A drone propeller blade is built round a ready-made core. This job is the outer body that gives the blade its shape. 40,000 a year. Datum: the pivot, 52.5 mm from the rotor axis, at the root's mid-height.

- Core: a moulded spar in PA6-GF30, 6 mm thick at the root, running out to 600 mm from the rotor axis, with a bronze bush, 19 mm across and 15.5 mm long, at the pivot. Six pairs of pips on the spar centre it in the next mould.
- Hub: holds a flat root 15.5 mm thick. A stop 24 mm inward of the pivot must be cleared when open, and met by the root's side at 90° of fold.
- Tip: 800 mm from the rotor axis. Pitch 24 inches; anticlockwise from above.
- Loads at 2,358 rpm: 8 kN outward, 356 N of lift.
- Spray, dust and branches, -10 to 40 °C.

The body is injection moulded over the spar in the same PA6-GF30, so both swell alike. Moulding the full 15 mm section at once would leave sinks and voids; over the spar, the skin is 4.75 mm thick at the root and about 3.7 mm at a radius of 180 mm. The pips end 0.3 mm under the surface, so the skin covers them.

The root is flat, 15.5 mm thick and 48 mm wide, so its side meets the stop at 90°. Its inner end narrows and stops 21 mm from the pivot, 3 mm short of the stop when open.

From the root the section changes to an aerofoil, with its widest chord of 93 mm near a radius of 200 mm. From 400 mm outward it follows the full 24 inch pitch. Thickness falls from 11.6 mm at 180 mm to 2.1 mm at the tip, which keeps mass, and so the pull, inboard. The section is thickest at 24% of the chord, which brings its mass forward against flutter. Bending and flutter remain to be tested by spinning.

CAD program (build123d, mm):

```python
"""Blade."""

import functools
import math
from build123d import *

PIVOT_X = 52.5
HUB_W = 48
ROOT_T = 15.5
PIN_D = 14
BUSH_D, BUSH_GROOVE = 19, (3, 0.5)  # moulded into the blade's eye, which its groove keys; width, depth
ROOT = [(30.5, HUB_W / 2), (3, HUB_W / 2), (-10, 21), (-21, 10)]
BLADE = [(81, 23.4, 0, -23.2, 0, 15.1, 0, 1), (100, 26, 0.8, -29, -3.6, 14.4, 0.6, 0.75), (120, 30, 3, -37, -8.2, 13.4, 1.8, 0.42), (140, 33, 6, -45, -12.4, 12.6, 3, 0.18),
         (160, 35, 8.6, -50, -15.4, 12, 4, 0.05), (180, 36, 10.4, -53, -16.6, 11.6, 4.5, 0), (210, 36, 12.2, -53, -15.4, 11.3, 4.6, 0), (250, 36, 13.8, -52, -13, 10.9, 4.5, 0),
         (300, 35, 15.1, -51, -10.1, 10.4, 4.4, 0), (400, 33, 15.6, -47, -3.8, 9.2, 3.9, 0), (500, 30, 15.1, -43, 0.9, 7.8, 3.3, 0), (600, 25, 13.7, -38, 3.5, 6.2, 2.7, 0),
         (660, 21, 12.5, -35, 4.3, 5.1, 2.3, 0), (710, 16, 11, -34, 4.2, 4.2, 1.9, 0), (750, 9, 8.8, -33, 3.4, 3.3, 1.5, 0), (780, 2, 5.8, -33, 1.4, 2.6, 1.1, 0), (800, -5, 2.9, -33, -0.5, 2.1, 0.8, 0)]
FOIL_TAIL = 1.6  # the power by which the aerofoil thins toward its tail; it is thickest at 24% of the chord
EDGE_T = 1  # the trailing edge
SPAR_T, SPAR_ROOT = 6, [(30.5, 20.5), (3, 20.5), (-8, 17), (-16.5, 8)]
GATE_W, GATE_DEPTH, GATE_SCAR = 6, 2.8, 0.1  # the skin covers the scar at the spar's end
PIP_L, PIP_W, PIP_TAPER, PIP_PLAY, PIP_FROM, PIP_SHARES = 6, 4, 0.7, 0.3, 5, (0.2, 0.38)  # pips on both faces of the spar reach to within 0.3 of the second mould, and keep it centred along its length
SPAR_SHARE, SPAR_SQUARE = 0.37, 0.5  # its share of the blade's thickness, and its least squareness
SPAR_FROM, SPAR_TO = 0.07, (0.92, 0.93, 0.9, 0.76, 0.66, 0.62, 0.61, 0.6, 0.59, 0.55, 0.5, 0.42)  # shares of the chord at the blade's inner sections
UP = (Align.CENTER, Align.CENTER, Align.MIN)


def both_sides(half):
    """A half outline on the +y side, closed by its mirror image."""
    return half + [(x, -y) for x, y in reversed(half)]


def outline(points, plane=Plane.XY, radius=0):
    with BuildSketch(plane) as sketch:
        Polygon(*points, align=None)
        if radius:
            fillet(sketch.vertices(), radius)
    face = sketch.sketch.face()
    return face if face.normal_at().dot(plane.z_dir) > 0 else -face


def level(z):
    return Plane.XY.offset(z)


def turned(half_section):
    """The solid of a half section (radius, z) about the z axis."""
    with BuildPart() as body:
        revolve(outline(half_section, Plane.XZ), Axis.Z)
    return body.part


def blade_line(row, s):
    """The point of the camber line at s, from 0 at the leading to 1 at the trailing edge."""
    radius, y0, z0, y1, z1, _, camber, _ = row
    return Vector(radius - PIVOT_X, y0 + (y1 - y0) * s, z0 + (z1 - z0) * s + 4 * camber * s * (1 - s))


def blade_section(row):
    """An aerofoil that fills out to a rounded rectangle toward the root."""
    thick, square = row[5], row[7]
    land, crest = EDGE_T + (0.6 * thick - EDGE_T) * square, 1 / (1 + 2 * FOIL_TAIL)

    def half(s):
        foil = 0.5 * math.sqrt(s / crest) * ((1 - s) / (1 - crest)) ** FOIL_TAIL
        box = 0.5 * (1 - abs(2 * s - 1) ** 6) ** 0.5
        share = s**3
        return Vector(0, 0, ((1 - square) * foil + square * box) * (thick - land * share) + land / 2 * share)

    steps = [(1 - math.cos(math.pi * k / 10)) / 2 for k in range(11)]
    points = [blade_line(row, s) + half(s) for s in reversed(steps)] + [blade_line(row, s) - half(s) for s in steps[1:]]
    skin = Edge.make_spline(points, parameters=list(range(len(points))))
    return Face(Wire([skin, Edge.make_line(points[-1], points[0])]))


def make_blade_bush():
    bore, outer, end = PIN_D / 2, BUSH_D / 2, ROOT_T / 2
    groove_w, groove_depth = BUSH_GROOVE
    return turned(both_sides([(bore, end - 0.3), (bore + 0.3, end), (outer, end), (outer, groove_w / 2), (outer - groove_depth, groove_w / 2)]))


def spar_rows():
    """The spar's sections, as rows of BLADE; they lie on the blade's camber line."""
    rows = []
    for row, to in zip(BLADE, SPAR_TO):
        lead, trail = blade_line(row, SPAR_FROM), blade_line(row, to)
        rows.append((row[0], lead.Y, lead.Z, trail.Y, trail.Z, SPAR_SHARE * row[5], row[6] * (to - SPAR_FROM) ** 2, max(row[7], SPAR_SQUARE)))
    return rows


def solid_blade(root, thick, rows, ruled=False):
    """A flat root round the bush, and the aerofoil through rows."""
    with BuildPart() as body:
        extrude(outline(both_sides(root)), thick / 2, taper=1)
        mirror(about=Plane.XY)
        loft([blade_section(row) for row in rows], ruled=ruled)
        add(make_blade_bush(), mode=Mode.SUBTRACT)
        Hole(PIN_D / 2 + 0.5)
    return body.part


@functools.cache
def whole_blade():
    return solid_blade(ROOT, ROOT_T, BLADE)


def spar_pips():
    """Oval, along the melt's flow. They stand midway between the sections, toward the leading and the trailing edge by turns."""
    rows = BLADE[PIP_FROM:len(SPAR_TO)]
    places = [(blade_line(a, PIP_SHARES[k % 2]) + blade_line(b, PIP_SHARES[k % 2])) / 2 for k, (a, b) in enumerate(zip(rows, rows[1:]))]
    with BuildPart() as pip:
        for side in (-1, 0, 1):
            with BuildSketch(level(side * ROOT_T / 2)):
                Ellipse(PIP_L / 2 - abs(side) * PIP_TAPER, PIP_W / 2 - abs(side) * PIP_TAPER)
        loft(ruled=True)
    with BuildPart() as pips:
        with Locations(places):
            add(pip.part)
        for side in (1, -1):
            add(Pos(0, 0, side * PIP_PLAY) * whole_blade(), mode=Mode.INTERSECT)
    return pips.part


@functools.cache
def make_blade_spar():
    """Its origin is the pivot."""
    with BuildPart() as spar:
        add(solid_blade(SPAR_ROOT, SPAR_T, spar_rows(), ruled=True))
        add(spar_pips())
    return spar.part


def scarred_spar():
    with BuildPart() as spar:
        add(make_blade_spar())
        with Locations((SPAR_ROOT[-1][0], 0, 0)):
            Box(2 * GATE_SCAR, GATE_W, GATE_DEPTH, align=UP)
    return spar.part


@functools.cache
def make_blade():
    """Its origin is the pivot."""
    with BuildPart() as blade:
        add(whole_blade())
        add(scarred_spar(), mode=Mode.SUBTRACT)
    return blade.part


result = make_blade()
```
